Each port of our vacuum valve ends in a welded insert with a CF40 knife edge. We need the ring that pulls this insert against the mating flange, whatever angle the mate's bolt holes have. With two ports, that is 3,000 a year.

Measure from the mating face. The insert is 48.15 mm across and its back is at 7.6 mm. Behind it runs a 38.1 mm tube. The mate is a standard CF40 flange, nominally 70 mm across, with six M6 bolts on a 58.7 mm circle. Bolt length suits a 12.7 mm flange.

The bolts must crush a copper gasket. The ring stays in air, sees 150 °C bakes and is handled often. Users want to spray helium at the gasket.

To suit any bolt angle, the ring must turn freely on the insert and then pull it forward evenly. It is turned from 304, then drilled and slotted.

A 48.3 mm recess, 7.6 mm deep, takes the insert with 0.15 mm of play. Behind it the bore narrows to 41.2 mm, which leaves a shoulder 5.1 mm thick that overlaps the insert by about 3.5 mm all round. The bore also clears the tube by 1.55 mm on each side, so the ring slides back while the gasket is fitted.

The outside is 69.4 mm and the thickness 12.7 mm, to match the mate. Six 6.7 mm holes pass M6 bolts.

Two slots across the mating face, 1.5 mm wide and 1 mm deep, lead helium to the gasket. Outer edges have 0.6 mm chamfers for the hands. A fine line runs round the rim.

The model, in OpenSCAD:

```openscad
// Bolt ring. CF40 bolt ring; z = 0 is the mating face.

$fn = 180;

BREAK = 0.3;
CHAMFER = 0.6;
CF_D = 69.4;
CF_T = 12.7;
CF_HOLES = 6;
CF_HOLE_D = 6.7;
CF_CIRCLE = 58.7;
CF_RECESS_D = 48.3;
CF_RECESS_DEPTH = 7.6;
CF_BACK_BORE = 41.2;
LINE_W = 0.6;
LINE_DEPTH = 0.3;
LEAK_SLOT_W = 1.5;
LEAK_SLOT_DEPTH = 1;
eps = 0.01;

// Revolves a closed outline of [diameter, z] about Z.
module turned(outline) {
    rotate_extrude()
        polygon([for (p = outline) [p[0] / 2, p[1]]]);
}

// Through hole with both rims chamfered.
module bolt_hole() {
    rim_d = CF_HOLE_D + 2 * (BREAK + eps);
    turned([
        [0, -eps],
        [rim_d, -eps],
        [CF_HOLE_D, BREAK],
        [CF_HOLE_D, CF_T - BREAK],
        [rim_d, CF_T + eps],
        [0, CF_T + eps]
    ]);
}

difference() {
    turned([
        [CF_RECESS_D, 0],
        [CF_D - 2 * CHAMFER, 0],
        [CF_D, CHAMFER],
        // line around the rim
        [CF_D, (CF_T - LINE_W) / 2],
        [CF_D - 2 * LINE_DEPTH, (CF_T - LINE_W) / 2],
        [CF_D - 2 * LINE_DEPTH, (CF_T + LINE_W) / 2],
        [CF_D, (CF_T + LINE_W) / 2],
        [CF_D, CF_T - CHAMFER],
        [CF_D - 2 * CHAMFER, CF_T],
        // back bore and recess
        [CF_BACK_BORE + 2 * BREAK, CF_T],
        [CF_BACK_BORE, CF_T - BREAK],
        [CF_BACK_BORE, CF_RECESS_DEPTH],
        [CF_RECESS_D, CF_RECESS_DEPTH]
    ]);

    for (i = [0 : CF_HOLES - 1])
        rotate([0, 0, i * 360 / CF_HOLES])
            translate([CF_CIRCLE / 2, 0, 0])
                bolt_hole();

    // leak-test slots
    cube([LEAK_SLOT_W, CF_D + 2 * eps, 2 * LEAK_SLOT_DEPTH], center = true);
}
```
